- Front plate of a small rover model; it closes the nose and must stand a knock from ahead.
- It leans forwards by 17.5° from upright. Datum: on the centre line of its inner face, level with the floor's top; heights run up the plate.
- Floor: 3 mm thick, top at 0. A tongue 4.1 mm wide sticks out forwards, 17.5° off square to the plate; its top runs 2.2 mm beyond the plate's inner face.
- Bonnet: 3 mm thick, underside at 7.9. It has a like tongue that slopes down, also 17.5° off square; its underside runs 2.5 mm beyond the plate's inner face.
- Cheeks: 3 mm sheets whose front edges back the plate. Their outer faces are 20.7 mm apart at the floor and 19.4 mm at the bonnet.
- Knock: 25 N in the middle, from ahead.
- It should look pierced and riveted.
- No glue, dry rooms, 20,000 a year.

Two tongues and two cheek edges hold this plate, so it needs only a notch at top and bottom. Both are 4.0 mm wide, 0.1 mm under the tongues. They are 3.5 mm deep below and 2.8 mm above, so that the slanting tongues meet their ends.

The outline is 12.7 mm high and tapers from 21.8 to 17.6 mm, roughly following the cheeks. Between the notches 6.4 mm of wood is left. The cheeks close in by 15° towards the nose, so they touch the plate only at their outer corners, up to 20.7 mm apart. A knock of 25 N over that span gives 129 / (6.4 × 9 / 6) = 13 MPa, fine for 3 mm birch plywood whose face grain runs from cheek to cheek, as it must here.

A laser cuts the outline and notches. The slanting slots are 1 mm wide and, like the small three-cornered openings, are routed; the rivets are drilled at 0.8 mm. All of these stay clear of the middle, where the bending is greatest. Only friction on the tongues keeps the plate from being pulled off forwards.

The part in FreeCAD (millimetres):

```python
"""Bumper, drawn flat with its inner face at z = 0 and y up the plate.

The origin is the middle of the lower edge; the brief's datum lies at y = 2.8.
"""

import FreeCAD as App
import Part
from FreeCAD import Vector

T = 3.0  # sanded three-ply, gauged for each batch
CUTTER = 1.0  # the slots and three-cornered openings are routed, with round corners
RIVET = 0.8
NOSE_TAB = 4.0
BUMPER_H = 12.7
BUMPER_NOTCHES = (3.5, 2.8)


def outline(*points):
    """A polygon, whichever way round its corners are listed."""
    corners = [Vector(x, y, 0) for x, y in points]
    wire = Part.makePolygon(corners + corners[:1])
    return Part.Face(wire).extrude(Vector(0, 0, T))


def vent(a, b):
    """A slot of the cutter's width."""
    a, b = Vector(a[0], a[1], 0), Vector(b[0], b[1], 0)
    along = (b - a).normalize() * (CUTTER / 2)
    across = Vector(-along.y, along.x, 0)
    wire = Part.Wire([
        Part.LineSegment(a - across, b - across).toShape(),
        Part.Arc(b - across, b + along, b + across).toShape(),
        Part.LineSegment(b + across, a + across).toShape(),
        Part.Arc(a + across, a - along, a - across).toShape(),
    ])
    return Part.Face(wire).extrude(Vector(0, 0, T))


def routed(*points):
    """A window whose corners keep the cutter's radius."""
    shape = outline(*points)
    corners = [e for e in shape.Edges if e.BoundBox.ZLength > T / 2]
    return shape.makeFillet(CUTTER / 2, corners)


def holes(diameter, *places):
    return [Part.makeCylinder(diameter / 2, T, Vector(x, y, 0)) for x, y in places]


half = outline((0, 0), (10.9, 0), (8.8, BUMPER_H), (0, BUMPER_H))
half = half.cut([
    vent((3.6, 6.2), (6.3, 9.5)),
    vent((4.1, 3.1), (6.9, 6.3)),
    routed((3.1, 8.7), (4.9, 10.8), (3.1, 10.8)),
    routed((6.0, 2.6), (8.0, 2.6), (7.7, 4.5)),
    *holes(RIVET, (7.5, 11.5), (8.3, 6.7), (9.0, 1.9)),
])
part = half.fuse(half.mirror(Vector(0, 0, 0), Vector(1, 0, 0))).removeSplitter()
for edge, depth in zip((0, BUMPER_H), BUMPER_NOTCHES):
    part = part.cut(Part.makeBox(NOSE_TAB, 2 * depth, T, Vector(-NOSE_TAB / 2, edge - depth, 0)))

result = part
Part.show(result)
```
